Design the outer half of a rover's folding suspension arm, which swings down and under by 112° for stowing and carries one driven wheel. From the seam's end face outward: a hinge under the arm needs M4 fixings at 10 and 25 mm; an M4 screw crosses the arm sideways at 20 mm to a lock bracket on the inner face, which has a second M4 fixing at 34 mm. The wheel's mount has a flat foot, 25 mm wide, against the underside, with M4 screws from below at 90 and 105 mm and a locating key 5.7 mm wide and 1.4 mm high. The wheel's axis lies at 134 mm, 30 mm below the arm's centre line, and its tyre's outer edge is 125 mm outboard. The worst load is 54 N upward there. Two are made a year, for use in dust and sand.

Fixings fall on the underside and the inner face, and a key wants a groove. I use 25 mm slot profile in 6063-T6, whose 6 mm slot takes the key with 0.3 mm of play and whose width matches the mount's foot. It is sawn to 134 mm, so it ends over the wheel's axis.

At the seam the wheel bends the arm with 54 N × 134 mm = 7.2 N·m. With a section modulus of about 1,100 mm³ that is under 7 MPa. Twist is the harder load: the tyre's edge stands 125 mm outboard, which makes 54 N × 125 mm = 6.8 N·m. The 4.5 mm screw holes cut away more than half of the profile's 8.4 mm core, so I count only the four hollow corners, which no hole touches. Each is about 6.3 mm square with 1.3 mm walls and takes 1.7 N·m, so the shear is 1,700 N·mm / (2 × 24 mm² × 1.3 mm), or about 27 MPa. 6063-T6 yields in shear at about 100 MPa, so the arm holds.

The hole for the bracket's screw is 4.5 mm and goes across at 20 mm. Two more go through vertically at 90 and 105 mm. There the mount's screws pass their slot nuts and stand in the core, so that a knock on the wheel cannot push the mount along the slot. The ends are left square, because the seam closes face to face.

CAD program (FreeCAD, mm):

```python
"""Folding arm."""

import FreeCAD as App
import Part
from FreeCAD import Vector

LONG = 220
SEAM = 86  # rocker axis to the fold
CLEAR_M4 = 4.5
PROFILE, SLOT, LIP, SLOT_ROOM, CORE, CORE_HOLE = 25, 6, 1.6, 12.4, 8.4, 4.2
FACE = PROFILE / 2
CORNER_VOID, CORNER_VOID_AT = 3.6, 9.4
PAD_HOLES = (29, 44)
SEAM_SCREW = 20
PAD_SCREWS = [LONG - SEAM - x for x in PAD_HOLES]
X, Y, Z = Vector(1, 0, 0), Vector(0, 1, 0), Vector(0, 0, 1)


def rounded_bar(length, side, radius, y=0, z=0):
    """A square bar along x, centred on (y, z), with its long edges rounded."""
    bar = Part.makeBox(length, side, side, Vector(0, y - side / 2, z - side / 2))
    return bar.makeFillet(radius, [e for e in bar.Edges if e.BoundBox.XLength > length / 2])


def profile(length):
    web = 1  # the slots' flanks lie this far above the diagonals
    half = [(SLOT / 2, FACE), (SLOT / 2, FACE - LIP), (SLOT_ROOM / 2, FACE - LIP), (SLOT_ROOM / 2, SLOT_ROOM / 2 + web), (CORE / 2 - web, CORE / 2)]
    points = [Vector(0, u, v) for u, v in half[::-1] + [(-u, v) for u, v in half]]
    slot = Part.Face(Part.makePolygon(points + points[:1])).extrude(X * length)
    cuts = [slot.rotated(Vector(0, 0, 0), X, angle) for angle in (0, 90, 180, 270)]
    for y in (-CORNER_VOID_AT, CORNER_VOID_AT):
        for z in (-CORNER_VOID_AT, CORNER_VOID_AT):
            cuts.append(rounded_bar(length, CORNER_VOID, 0.6, y, z))
    cuts.append(Part.makeCylinder(CORE_HOLE / 2, length, Vector(0, 0, 0), X))
    return rounded_bar(length, PROFILE, 1.5).cut(cuts)


def cross_holes(xs, way=Y, d=CLEAR_M4):
    """Through a profile's core: a screw whose tip stands in one cannot slip along the slot."""
    return [Part.makeCylinder(d / 2, PROFILE, Vector(x, 0, 0) - way * FACE, way) for x in xs]


arm = profile(LONG - SEAM)
arm = arm.cut(cross_holes([SEAM_SCREW]) + cross_holes(PAD_SCREWS, Z))

result = arm
Part.show(result)
```
